A robot's drive wheel hangs on a swinging arm of 5 mm mild steel plate. This part gives the arm its pivot bearing.

- It is joined permanently to the plate, square to it and with the plate at its middle. The hole in the plate will be cut to suit.
- Two bronze bushes go in, one from each end: bore 10, outside 12, length 12, with a flange 18 across and 1 thick (mm).
- The pivot pin is held between two brackets whose inner faces are 41 mm apart.
- The wheel's 235 N acts 31.5 mm to one side of the plate, which tilts the arm with 7.4 N·m. Its thrust, up to 140 N, acts in the same plane, level and square to the pivot.
- The arm swings 5° each way, indoors and ungreased.
- 200 a year.

The tilting moment asks for bushes as far apart as the brackets allow. At 38 mm long, with two 1 mm flanges, the pivot fills 40 of the 41 mm and keeps 1 mm of play. The bush centres are then 26 mm apart, and 7.4 N·m puts 285 N on each. With half of the wheel's 235 N that makes at most 403 N. The thrust adds up to 70 + 140 × 31.5 / 26 = 240 N crosswise. Together that is 469 N, or 469 / (10 × 12) = 3.9 MPa. That is light for bronze; its wear without grease is to be tested.

The outside is 20 mm. That leaves a 4.15 mm wall to weld on, and end faces that support the whole 18 mm flange.

It is turned from S235. A leaded free-cutting steel would machine faster, but it welds badly. Welding pulls the bore out of true, so it is reamed to 12 mm afterwards, in the arm. A bore turned to 12 mm would leave the reamer nothing to cut, so it is turned to 11.7 mm. The chamfers at both ends are turned 0.65 mm deep: 0.5 mm is left after reaming, and leads the bushes in.

The model, in OpenSCAD:

```openscad
// Pivot sleeve.

$fn = 96;

HUB_W = 40;

SLEEVE_L = HUB_W - 2;

// [diameter, z] up the outside and back down the bore
SLEEVE_OUT = [[19, 0], [20, 0.5], [20, SLEEVE_L - 0.5], [19, SLEEVE_L]];
SLEEVE_IN = [[13, SLEEVE_L], [11.7, SLEEVE_L - 0.65], [11.7, 0.65], [13, 0]];  // the bore is reamed to 12 in the arm, after welding

rotate_extrude()
    polygon([for (p = concat(SLEEVE_OUT, SLEEVE_IN)) [p[0] / 2, p[1]]]);
```
